The hot flange of a steam vessel stands 3 mm above the deck of its cabinet. This part closes the gap, so that spilled water can't run down into the electrics.

Datum: the deck's top face and the vessel's axis.

- Deck: flat, with a hole of 386 mm for the vessel.
- Flange: its flat underside lies at 3 mm and reaches out to 419 mm diameter between its bolt lugs.
- Four spacers, 9 mm in diameter, stand between them at radius 201.5 mm, at 45° and every 90°. They carry the vessel's weight and set the gap; a screw runs up through each. Water must not reach these screws.
- The flange reaches 134 °C in each cycle, and little of that heat should pass to the deck.
- Spills every day, and wiping with 70% ethanol.
- The vessel is lowered on to it; the spacers lie loose and must stay in place meanwhile.
- 2,000 a year.

This is a flat ring of closed-cell silicone sponge, cut from sheet on a steel-rule die. Silicone stands the flange's 134 °C as well as water and ethanol, and the closed cells neither soak up spills nor carry much heat.

It is 4 mm thick in a gap of 3 mm, so it is squeezed by 1 mm, a quarter of its thickness. Sponge gives way under light pressure, so the flange still comes down on its spacers; solid rubber would resist far more.

The ring runs from the deck hole's edge, 386 mm, out to 420 mm. That fills the gap out to the flange's rim, so between the lugs no groove is left where water could stand.

Four 9 mm holes fit round the loose spacers and keep them in place while the vessel comes down. They lie in the middle of the 17 mm width, with 4 mm of sponge on either side, so each screw is sealed from the outside too.

The part in FreeCAD (millimetres):

```python
"""Deck seal."""

from math import cos, radians, sin

import FreeCAD as App
import Part
from FreeCAD import Vector

DECK_HOLE = 386
DECK_SEAL_T = 4
SPACER_D = 9
RING_D = 420
MOUNT_R = 201.5


def polar(r, angle, z=0):
    return Vector(r * cos(radians(angle)), r * sin(radians(angle)), z)


def ring(outer, inner, height):
    return Part.makeCylinder(outer / 2, height).cut(Part.makeCylinder(inner / 2, height))


MOUNTS = [polar(MOUNT_R, 45 + 90 * k) for k in range(4)]

holes = [Part.makeCylinder(SPACER_D / 2, DECK_SEAL_T, p) for p in MOUNTS]

result = ring(RING_D, DECK_HOLE, DECK_SEAL_T).cut(holes)
Part.show(result)
```
